At the rear of an enclosed motor a cowl must guard the fan, let its air in and lead that air forward along the frame. It fits over four end-shield ears of 154 mm radius with M6 radial screws at 45 degrees; their plane is the datum. The fan, 244 mm across, spans 65.5 to 106.5 mm behind it. Openings 8 mm wide must keep 20 mm from the blades, and the open front edge must be over 80 mm from the fan, beyond the test finger. A grease nipple on top, 25.5 mm behind the datum, must be reached through a 30 mm plugged hole. Expect knocks, rain and hands. 6,000 a year.

Knocks and guarding call for steel, and a round closed shape at this volume suits deep drawing. I use 2 mm DC01, drawn in two steps, then trimmed, pierced and painted, since bare it would rust in the rain.

The inside radius is 154.4, 0.4 mm over the ears, so it slips on and the ears centre it. It runs from 17.5 mm ahead of the screws, which puts the open edge 83 mm from the fan, to 130.5 behind them, 24 mm beyond the blades. The skirt steps in by 3 mm and narrows toward the rear, so nothing is undercut, and the end corner has a 10 mm outside radius for the draw.

The grille has 175 slots of 8 x 19 with 3 mm bars, about 266 cm² open. They are pierced from outside, so the burr stands inside, away from hands; both edges of the rim are broken by 0.5. Screw holes are 7 mm for M6, which takes up the play.

CAD program (CadQuery, mm):

```python
"""Cowl, built about z, which points to the rear, with y up; the datum, the plane of the screws, is at z = 355.5."""

import math
import cadquery as cq

EDGE_BREAK = 0.5  # on the cut edges that a hand meets
LUG_R = 154
COWL_FROM, COWL_STEP, COWL_TO, COWL_STEP_IN, COWL_END_R = 338, 424, 486, 3, 143
COWL_T, COWL_PLAY = 2, 0.4
COWL_R = LUG_R + COWL_PLAY + COWL_T
COWL_SCREW_AT, COWL_HOLE, PLUG_AT, PLUG_HOLE = 355.5, 7, 382, 30
GRILLE_R, GRILLE_SLOT, GRILLE_BAR = 115, (8, 19), 3  # ISO 13857: slots 8 wide stand over 20 from the blades
ROLL_OVER = 0.25  # the punches enter from outside and round that edge of each slot; drawn as a chamfer


def radial(r, angle, z):
    """A plane that faces away from the axis."""
    out = cq.Vector(math.cos(math.radians(angle)), math.sin(math.radians(angle)), 0)
    return cq.Plane(origin=out * r + cq.Vector(0, 0, z), xDir=(0, 0, 1), normal=out)


def cowl_screws(r):
    return [radial(r, angle, COWL_SCREW_AT) for angle in range(45, 360, 90)]


def outline(*corners):
    """A sketch from corners (u, v), or (u, v, radius) where they are rounded."""
    points = [c[:2] for c in corners]
    sketch = cq.Sketch().polygon(points + points[:1])
    for u, v, radius in [c for c in corners if len(c) == 3]:
        sketch = sketch.vertices(cq.selectors.NearestToPointSelector((u, v, 0))).fillet(radius).reset()
    return sketch


def revolved(*corners):
    """A solid of revolution about z from corners (r, z)."""
    return cq.Workplane("XZ").placeSketch(outline(*corners)).revolve(360, (0, 0, 0), (0, 1, 0))


def cowl_form(inset, start=COWL_FROM):
    """All that lies within the cowl's outer skin, or within its inner skin if inset by the sheet."""
    r, end = COWL_R - inset, COWL_TO - inset
    return revolved(
        (0, start),
        (r, start),
        (r, COWL_STEP - 0.35 * inset, 5 - inset),
        (r - COWL_STEP_IN, COWL_STEP + 4 - 0.42 * inset, 4 + inset),
        (COWL_END_R - 0.85 * inset, end, 10 - inset),
        (0, end),
    )


def grille():
    (dx, dy) = [size + GRILLE_BAR for size in GRILLE_SLOT]
    nx, ny = GRILLE_R // dx, GRILLE_R // dy
    places = [(i * dx, j * dy) for i in range(-nx, nx + 1) for j in range(-ny, ny + 1)]
    return [(x, y) for x, y in places if math.hypot(x, y) < GRILLE_R]


slot = (
    cq.Workplane()
    .box(*[size + 2 * ROLL_OVER for size in GRILLE_SLOT], 2 * ROLL_OVER)
    .faces("<Z")
    .edges()
    .chamfer(ROLL_OVER)
    .union(cq.Workplane().box(*GRILLE_SLOT, 2 * COWL_T).translate((0, 0, -COWL_T)))
)
slots = (
    cq.Workplane(origin=(0, 0, COWL_TO))
    .pushPoints(grille())
    .eachpoint(lambda place: slot.val().moved(place))
)

cowl = cowl_form(0).cut(cowl_form(COWL_T)).faces("<Z").edges().chamfer(EDGE_BREAK)
for plane in cowl_screws(COWL_R):
    cowl = cowl.cut(cq.Workplane(plane).circle(COWL_HOLE / 2).extrude(-5))
cowl = cowl.cut(cq.Workplane(radial(COWL_R, 90, PLUG_AT)).circle(PLUG_HOLE / 2).extrude(-5))
cowl = cowl.cut(slots)

result = cowl
```
